At the end of a robot's forearm, this one-sided arm carries the wrist's bend joint and houses the gears that drive it and the tool flange. Take the point where forearm axis and bend axis cross: the forearm's face is 140 mm behind it and takes six M5 screws and two 4 mm dowels. The bend bearing, 45 x 70 x 10 mm, lies to one side, from 64 to 74 mm off the forearm axis, with two hypoid rings outside it, 72 mm for the bend and 54 mm for the flange. Two pinions run parallel to the forearm, 87 mm to that side and 19 mm above and below, each in two 12 x 32 x 10 mm bearings (front faces 110 and 43 mm behind the point) and a 25 mm seal. Retainers clamp the bend bearing (eight M3 on an 80 mm circle) and the pinions' bearings (four M4); a cover shuts the outside (six M3 on an 83 mm circle). The rings run in oil, the spur gears at the forearm's face in grease. It carries 140 N m of twist and 50 N m about the bend axis. Keep within 110 mm to the side. Sixty a year.

Gear mesh depends on bores that lie at right angles, so I want them in one rigid piece. It is milled from a block of 6061-T6; at 60 a year that avoids a pattern, and solid stock has no pores for the oil to find.

A 12 mm flange meets the forearm. It and both pinion bores, with their seal seats, are cut in one set-up, so the pinions stay parallel and true to the dowels. The bores are 32 mm on 38 mm centres, which leaves a 6 mm web between them and about 5 mm to the outside. A 20 mm deep pocket at the flange holds the spur gears.

The bend bearing's seat is 9.8 mm deep, so the ring stands 0.2 mm proud and is truly clamped. Behind it, a 76 mm room clears the hypoid rings and opens outward for fitting. The end is rounded to 45 mm, a 7 mm wall round that room. Threaded plugs serve both oil and grease.

CAD program (CadQuery, mm):

```python
"""Wrist arm. x runs forward along the forearm's axis and z up; the bend bearing's side is -y. The origin lies on that axis, 640 mm behind the point where it crosses the bend axis."""

import cadquery as cq

PITCH = {3: 0.5, 4: 0.7, 5: 0.8, 6: 1.0, 8: 1.25, 10: 1.5, 12: 1.75, 16: 2.0, 20: 2.5}
CLEARANCE = {3: 3.4, 4: 4.5, 5: 5.5, 6: 6.6, 8: 9, 10: 11, 12: 13.5, 16: 17.5}
LEAD = 0.5  # lead-in chamfer of seats and shaft ends
CLAMP = 0.2  # a bearing ring stands so far proud of its seat, so that the screws bear on it at its smallest width
SHIM = 0.3  # the middle one of a set of ground shims
DOWEL_D = 4
DOWEL_SLIP = 0.03  # a stock oversize reamer, for the holes of a piece that slips onto two pins, or onto a pin and a pilot


def turned(profile, places):
    """A profile of (diameter, depth) revolved about the normal of a workplane, at each of its points."""
    outline = [(diameter / 2, depth) for diameter, depth in profile]
    solid = cq.Workplane("XZ").polyline(outline).close().revolve(360, (0, 0, 0), (0, 1, 0)).val()
    return places.eachpoint(lambda place: solid.moved(place), useLocalCoordinates=True)


def tapped_hole(size, length, grip, places):
    """A blind thread for a screw of that length, with its drilled run-out and point; grip is what the screw passes before its thread bites."""
    depth = length - grip + 1.5 * PITCH[size]
    core, floor = size - PITCH[size], depth + 2 * PITCH[size]
    return turned([(0, 0), (size, 0), (size, depth), (core, depth), (core, floor), (0, floor + 0.182 * core)], places)


FOREARM = 640
B7201_OUTSIDE, B7201_WIDTH = 32, 10  # sealed and greased angular contact ball bearing 7201 B-2RS, 12 x 32 x 10
J5_OUTSIDE, J5_WIDTH = 70, 10  # crossed roller bearing 45 x 70 x 10, split outer ring
TIGHT_SEAT = B7201_OUTSIDE - 0.01  # the N7 bore that an outer ring is pressed into

BOX_OUT = -108
BOX_IN = -25
BOX_H = 56
BOX_CHAMFER = 12
FOREARM_FRONT = 500
MOTOR_Y, PINION_Y, HYPOID_OFFSET = -64, -87, 19
HATCH_T = 3
GEAR_POCKET = 20
WRIST_FLANGE_T, WRIST_IN, WRIST_R, WRIST_SHOULDER, RING_ROOM, PINION_WAY = 12, -64, 45, -76, 76, 21
PINION_BEARING_X = (FOREARM_FRONT + GEAR_POCKET, 587)  # a pair back to back, the front one close behind the mesh
PINION_SHOULDER = PINION_BEARING_X[1] + B7201_WIDTH
PINION_SEAL = (17, 25, 4)  # before each front bearing, on the pinion's ground collar: the oil stays with the hypoid sets
PINION_SEAL_X = PINION_SHOULDER + SHIM + 0.5 + PINION_SEAL[2]  # its open side, on the floor of its seat
WRIST_FACE = WRIST_IN - CLAMP
RIB_END = 526
WRIST_BOLTS = [(y, side * z) for y, z in ((-53, 48.5), (-75, 48.5), (-33, 18)) for side in (-1, 1)]
RETAINER_T = 3
PINION_SCREWS = [(PINION_Y - 11, 0), (PINION_Y + 11, 0), (-69, -30), (-69, 30)]
WRIST_DOWELS = [(-89, -47), (-32, 32)]  # they hold the centres of both spur pairs

root = FOREARM_FRONT + WRIST_FLANGE_T
floor = PINION_BEARING_X[0] + CLAMP

# flange with its bolt and dowel holes
inner = BOX_IN - 1
flange = (
    cq.Workplane("YZ", origin=(FOREARM_FRONT, 0, 0))
    .moveTo((BOX_OUT + inner) / 2, 0)
    .rect(inner - BOX_OUT, 2 * BOX_H)
    .extrude(WRIST_FLANGE_T)
    .edges("|X and <Y")
    .chamfer(BOX_CHAMFER)
)
flange_holes = (
    cq.Workplane("YZ", origin=(FOREARM_FRONT, 0, 0))
    .pushPoints(WRIST_BOLTS)
    .circle(CLEARANCE[5] / 2)
    .extrude(WRIST_FLANGE_T)
    .pushPoints(WRIST_DOWELS)
    .circle((DOWEL_D + DOWEL_SLIP) / 2)
    .extrude(WRIST_FLANGE_T)
)

# arm, round at the bend axis
side = (
    cq.Sketch()
    .segment((root, -42), (RIB_END + 8, -42))
    .segment((585, -40))
    .segment((FOREARM - 22, -WRIST_R))
    .segment((FOREARM, -WRIST_R))
    .arc((FOREARM + WRIST_R, 0), (FOREARM, WRIST_R))
    .segment((FOREARM - 22, WRIST_R))
    .segment((585, 40))
    .segment((RIB_END + 8, 42))
    .segment((root, 42))
    .close()
    .assemble()
    .vertices("not(<X or >X)")
    .fillet(40)
)
arm = cq.Workplane("XZ", origin=(0, BOX_OUT, 0)).placeSketch(side).extrude(BOX_OUT - WRIST_FACE)
rib = cq.Workplane("XY", origin=(root, WRIST_FACE, 0)).box(RIB_END - root, -45 - WRIST_FACE, 84, centered=(False, False, True))
arm = arm.union(flange).union(rib).cut(flange_holes)

# room of the spur pairs
reach = B7201_OUTSIDE / 2 + 1
room_out, room_in = PINION_Y - reach, MOTOR_Y + 14
spur_room = (
    cq.Workplane("YZ", origin=(FOREARM_FRONT, 0, 0))
    .moveTo((room_out + room_in) / 2, 0)
    .rect(room_in - room_out, 2 * (HYPOID_OFFSET + reach))
    .extrude(floor - FOREARM_FRONT)
    .edges("|X")
    .fillet(13)
)
arm = arm.cut(spur_room)

# seats of the pinions' bearings and seals
shoulder = PINION_SHOULDER + SHIM - floor
seal_floor = PINION_SEAL_X - floor
way_end = FOREARM - 18 - floor
pinion_seats = turned(
    [
        (0, 0),
        (TIGHT_SEAT + 2 * LEAD, 0),
        (TIGHT_SEAT, LEAD),
        (TIGHT_SEAT, shoulder),
        (PINION_SEAL[1] + 2 * LEAD, shoulder),
        (PINION_SEAL[1], shoulder + LEAD),
        (PINION_SEAL[1], seal_floor),
        (PINION_WAY, seal_floor),
        (PINION_WAY, way_end),
        (0, way_end),
    ],
    cq.Workplane("YZ", origin=(floor, 0, 0)).pushPoints([(PINION_Y, HYPOID_OFFSET), (PINION_Y, -HYPOID_OFFSET)]),
)
arm = arm.cut(pinion_seats)

# seat of the bend bearing and room for the ring gears
ring_top = WRIST_FACE - WRIST_SHOULDER
bend_seat = turned(
    [
        (0, 0),
        (J5_OUTSIDE + 2 * LEAD, 0),
        (J5_OUTSIDE, LEAD),
        (J5_OUTSIDE, J5_WIDTH - CLAMP),
        (J5_OUTSIDE - 7, J5_WIDTH - CLAMP),
        (J5_OUTSIDE - 7, ring_top),
        (RING_ROOM, ring_top),
        (RING_ROOM, WRIST_FACE - BOX_OUT),
        (0, WRIST_FACE - BOX_OUT),
    ],
    cq.Workplane("XZ", origin=(0, WRIST_FACE, 0)).pushPoints([(FOREARM, 0)]),
)
arm = arm.cut(bend_seat)

# fill and drain of the hypoid sets' oil bath
oil_plug = cq.Workplane("XY", origin=(FOREARM - 6, -93, WRIST_R)).circle(6 / 2).extrude(-9)
# the spur pairs run in grease, which goes in at one and out at the other
spur_plug = cq.Workplane("XY", origin=(FOREARM_FRONT + WRIST_FLANGE_T / 2, MOTOR_Y, BOX_H)).circle(6 / 2).extrude(-22)
for plug in (oil_plug, spur_plug):
    arm = arm.cut(plug).cut(plug.mirror("XY"))

# threads of the pinion retainer, the bend bearing's retainer and the wrist cover
pinion_places = cq.Workplane("YZ", origin=(floor, 0, 0)).pushPoints(PINION_SCREWS)
retainer_places = cq.Workplane("XZ", origin=(FOREARM, WRIST_FACE, 0)).polarArray(80 / 2, 22.5, 360, 8)
cover_places = cq.Workplane("ZX", origin=(FOREARM, BOX_OUT, 0)).polarArray(83 / 2, 90, 360, 6)
arm = arm.cut(tapped_hole(4, 12, RETAINER_T + CLAMP, pinion_places))
arm = arm.cut(tapped_hole(3, 8, RETAINER_T + CLAMP, retainer_places))
arm = arm.cut(tapped_hole(3, 8, HATCH_T, cover_places))

result = arm
```
